- Job: the hand grip that turns the clamp screw of a monitor arm, under a desk.
- It must turn the screw's head and stay on it for good. The head is a hexagon 14 mm across flats and 6 mm high. Datum: the head's lower face, with the screw rising from it.
- Above the hexagon comes a neck 9 mm across, up to 8.5 mm from the datum, then an M10 thread.
- The clamp's jaw comes down to 33 mm above the datum when the clamp is fully closed.
- Torque: 5 N m by one hand, often reached for without looking.
- Indoor use, touched by bare hands.
- 50,000 a year.

A hand must put 5 N m into a small hexagon, so the grip is wide: 68 mm over six rounded lobes, with hollows 6 mm deep for the fingers. At the lobes 5 N m is about 150 N, shared round the hand.

Glass-filled nylon (PA6-GF30) is moulded straight over the screw's head. The hexagon keys it against turning, and plastic above and below keeps it from sliding off, so no fastener is needed.

A solid knob would sink and cool slowly. It is cored from below to walls of 3 mm, with a 35 mm hub that rises to 10 mm above the datum, well short of the jaw. Inside the hub a boss about 21 mm across surrounds the hexagon, leaving about 2.3 mm at its corners. Six thin ribs tie the boss to the hub's wall and carry the torque out to the grip.

The model, in FreeCAD:

```python
"""Knob. Z = 0 is its open underside; the brief's datum, the head's lower face, lies at z = HEX_Z, 19 mm up."""

from math import acos, asin, cos, degrees, radians, sin, tan

import FreeCAD as App
import Part
from FreeCAD import Vector

KNOB_D, KNOB_H, LOBES, SCALLOP, KNOB_HUB_D, KNOB_HUB_H, KNOB_WALL = 68, 14, 6, 6, 35, 29, 3
CLAMP_D = 10
CLAMP_NECK = 9
HEX_AF, HEX_H, HEX_Z = 14, 6, 19  # the screw's head inside the knob
THREAD_Z = HEX_Z + HEX_H + 2.5

ORIGIN = Vector(0, 0, 0)
Z_AXIS = Vector(0, 0, 1)


def slope(angle):
    return tan(radians(angle))


def polar(radius, angle, z=0):
    return Vector(radius * cos(radians(angle)), radius * sin(radians(angle)), z)


def prism(corners, direction):
    return Part.Face(Part.makePolygon(corners + corners[:1])).extrude(direction)


def rib(length, t, foot, top, draft):
    """A hanging rib along X, t thick at its foot."""
    root = t / 2 + (top - foot) * slope(draft)
    x = -length / 2
    corners = [Vector(x, -t / 2, foot), Vector(x, t / 2, foot), Vector(x, root, top), Vector(x, -root, top)]
    return prism(corners, Vector(length, 0, 0))


def fillet_top(shape, radius):
    top = max(shape.Faces, key=lambda face: face.CenterOfMass.z)
    return shape.makeFillet(radius, top.Edges)


def grip(inset, height, taper):
    """The lobed grip, its sides leaning inwards by taper."""
    lean = height * slope(taper)
    pitch = 360 / LOBES

    # centres of the scallops and of the 8 mm corner rounds beside them
    scallop_r = KNOB_D / 2 - SCALLOP + 12
    corner_r = KNOB_D / 2 - 8
    reach = 12 + 8
    a = degrees(acos((corner_r**2 + scallop_r**2 - reach**2) / (2 * corner_r * scallop_r)))
    b = degrees(asin(corner_r * sin(radians(a)) / reach))
    scallop = polar(scallop_r, 0)
    left, right = polar(corner_r, a), polar(corner_r, -a)

    def sector(centre, radius, start, end):
        cone = Part.makeCone(radius, radius - lean, height, centre, Z_AXIS, end - start)
        return cone.rotated(centre, Z_AXIS, start)

    # one scallop with its two corners, and the full-radius sector that follows
    web = prism([ORIGIN, right, scallop, left], Vector(0, 0, height))
    pieces = [
        web.cut(Part.makeCone(12 + inset, 12 + inset + lean, height, scallop)),
        sector(right, 8 - inset, -a, b),
        sector(left, 8 - inset, -b, a),
        sector(ORIGIN, KNOB_D / 2 - inset, a, pitch - a),
    ]
    parts = [piece.rotated(ORIGIN, Z_AXIS, i * pitch) for i in range(LOBES) for piece in pieces]
    return parts[0].multiFuse(parts[1:]).removeSplitter().Solids[0]


def knob_form(inset):
    form = fillet_top(grip(inset, KNOB_H - inset, 2), 6 - inset)
    hub = Part.makeCone(
        KNOB_HUB_D / 2 + 0.7 - inset,
        KNOB_HUB_D / 2 - inset,
        KNOB_HUB_H - inset - 1,
        Vector(0, 0, 1),
    )
    return form.fuse(fillet_top(hub, 4 - inset))


knob = knob_form(0).cut(knob_form(KNOB_WALL))
rim = min(knob.Faces, key=lambda face: face.CenterOfMass.z).OuterWire.Edges
knob = knob.makeFillet(1.5, rim)

# boss and ribs round the screw's head
boss_z = HEX_Z - KNOB_WALL
knob = knob.fuse(Part.makeCone(10.3, 10.6, 11, Vector(0, 0, boss_z)))
for angle in (0, 120, 240):
    knob = knob.fuse(
        rib(KNOB_HUB_D - KNOB_WALL, 1.7, 1, 11.5, 1)
        .rotated(ORIGIN, Z_AXIS, angle)
        .translated(Vector(0, 0, boss_z))
    )

head = prism(
    [polar(HEX_AF / 2 / cos(radians(30)), 60 * i, HEX_Z) for i in range(6)],
    Vector(0, 0, HEX_H),
)
neck = Part.makeCylinder(CLAMP_NECK / 2, THREAD_Z - HEX_Z - HEX_H, Vector(0, 0, HEX_Z + HEX_H))
thread = Part.makeCylinder(CLAMP_D / 2, KNOB_HUB_H, Vector(0, 0, THREAD_Z))
knob = knob.cut(head.fuse(neck).fuse(thread))

result = knob.removeSplitter()
Part.show(result)
```
